We need 9,000 a year of the contact that holds the lower end of a fuse in a 480 V switch and passes 100 A to a cable lug. Sizes in mm from the plastic deck, behind the middle of the contact.

- Fuse blade: 19.05 x 3.18, on edge, centred 26.5 above the deck, pushed in from the front.
- Only Class R fuses may seat. Their blade has a notch 7.1 wide and 12.7 deep in its rear edge, level with the datum.
- Lug: 16 wide, 18 long, centred 24.5 below. Its M5 screw comes from behind through a 12 hole in the deck. Ribs 16.4 apart stand beside it.
- Deck pilot holes for 4.2 screws: 17 above and 39.5 below.
- A hairpin spring 10 wide squeezes the contact, 19 to 29 above the deck.
- Barriers stand 20 either side.
- Air at 40 °C, indoors.

Rejecting ordinary fuses is the special task here. A 3.1 mm hole through both wings, 26.5 mm above the deck, takes a 3 mm pin that the Class R notch passes over. A plain blade meets the pin 28 mm up, where its edge should go down to 17, so it stops 11 mm short. It still enters the upright part of the wings by about 3 mm, and there it touches: they stand no further apart than its thickness, and the pin is steel. So an ordinary fuse can carry current, and the pin alone does not reject it. The door's designer is therefore asked for a plastic rib across the fuses' lower ferrules, reaching down to 46 mm above the deck and notched to clear the barriers. The clip is not to be used without it. A seated 34 mm ferrule reaches 26.5 + 17 = 43.5 mm, but one held off by the pin about 53 mm, so the rib meets it with the door still 53 - 46 = 7 mm open there, and with the door open the switch cannot be closed. This needs a test with an ordinary fuse in each pole, while a hand presses the door's upper corner beside the handle, because the door is thin sheet and can twist. The hairpin's legs cover the pin's ends and keep it in.

The clip is stamped from 1.5 mm CuCr1Zr, for conductivity with lasting spring, and silvered. The wings are 18 mm long, with flared tips to guide the fuse. If they stood upright and 3.18 mm apart, the blade would not spread them, and only the hairpin would press, with about 24 N. So each wing is formed 1.4° further inward, which brings the force to about 52 N. Without a fuse the wings are 1.8 mm apart at the narrowest. The pin and hairpin go on with a notched 3.18 mm gauge between them, or the 6 mm pin would stand out about 0.5 mm at each end and catch the hairpin.

The foot is 19 mm wide under the wings but 16 mm at the lug, to pass between the ribs. That neck is 16 x 1.5 = 24 mm², so 100 / 24 = 4.2 A/mm².

The model, in build123d:

```python
"""Load clip. The pin across its wings lets only a Class R fuse's notched blade seat; a plain one still touches the wings."""

from math import cos, radians, sin, tan
from build123d import *

M5_CLEAR = 5.5
DECK = 25
CLIP_T = 1.5
CLIP_L = 18
CLIP_FOOT = 19
CLIP_WAIST = 31.5
CLIP_SLOPE = 50
FUSE_PRESET = 1.4  # degrees that a wing is formed tight: with its hairpin it presses with 52 N
FUSE_BLADE = (19.05, 3.18, 25.4)
FUSE_X = 51.5
LINE_CLIP_Z = 302
REJECTION_PIN = (3, 6)
LOAD_CLIP_Z = LINE_CLIP_Z - 175
LUG = (16, 18, 35)
LUG_Z = LOAD_CLIP_Z - 24.5
LOAD_SCREW_ZS = (LOAD_CLIP_Z + 17, LUG_Z - 15)


def polar(length, angle):
    return Vector(length * cos(radians(angle)), length * sin(radians(angle)))


SUB = Mode.SUBTRACT


def strip(points, thickness, inside_r):
    """Section of bent sheet whose middle line runs through the points."""
    with BuildSketch() as section:
        with BuildLine():
            FilletPolyline(*points, radius=inside_r + thickness / 2)
        trace(line_width=thickness)
    return section.sketch


def outline(*corners):
    """Polygon; a third number rounds that corner."""
    with BuildSketch() as face:
        Polygon(*[corner[:2] for corner in corners], align=None)
        for x, y, r in (corner for corner in corners if len(corner) == 3):
            fillet(face.vertices().sort_by_distance((x, y))[0], r)
    return face.sketch


def make_clip(foot, wings, holes):
    """Copper foot with a pair of wings at each (x, y, gap) and a hole at each (x, y, d)."""
    mid = CLIP_T / 2
    bend = Vector(CLIP_FOOT / 2, 2 * CLIP_T)  # centre of the bend between foot and wing
    corner, tight = [CLIP_FOOT / 2 + 1.5 * CLIP_T * tan(radians(90 - slope / 2)) for slope in (CLIP_SLOPE, CLIP_SLOPE - FUSE_PRESET)]
    with BuildPart() as clip:
        with BuildSketch():
            add(outline(*foot))
        extrude(amount=CLIP_T)
        for at, y, gap in wings:
            waist = gap / 2 + mid
            wing = [(corner, mid), (waist, mid + (corner - waist) * tan(radians(CLIP_SLOPE))), (waist, CLIP_WAIST),
                    tuple(Vector(waist, CLIP_WAIST) + polar(4, 60))[:2]]
            wing = [(tight, mid)] + [tuple(bend + (Vector(point) - bend).rotate(Axis.Z, FUSE_PRESET))[:2] for point in wing[1:]]
            with BuildSketch(Plane.XZ.offset(-y)), Locations((at, 0)):
                add(strip([(-x, z) for x, z in reversed(wing)] + wing, CLIP_T, CLIP_T))
            extrude(amount=CLIP_L / 2, both=True)
        for x, y, d in holes:
            with Locations((x, y)):
                Hole(d / 2)
    return clip.part


(upper, lower), lug = [z - LOAD_CLIP_Z for z in LOAD_SCREW_ZS], LUG_Z - LOAD_CLIP_Z
step = lug + LUG[1] / 2 + 1
edge = [(LUG[0] / 2, lower - 6), (LUG[0] / 2, step), (CLIP_FOOT / 2, step), (CLIP_FOOT / 2, upper + 6)]
with BuildPart() as clip:
    add(make_clip(edge + [(-x, y) for x, y in reversed(edge)], [(0, 0, FUSE_BLADE[1])], [(0, upper, 4.5), (0, lug, M5_CLEAR), (0, lower, 4.5)]))
    with Locations(Plane.YZ.shift_origin((0, 0, FUSE_X - DECK))):
        Cylinder(REJECTION_PIN[0] / 2 + 0.05, CLIP_FOOT, mode=SUB)

result = clip.part
```
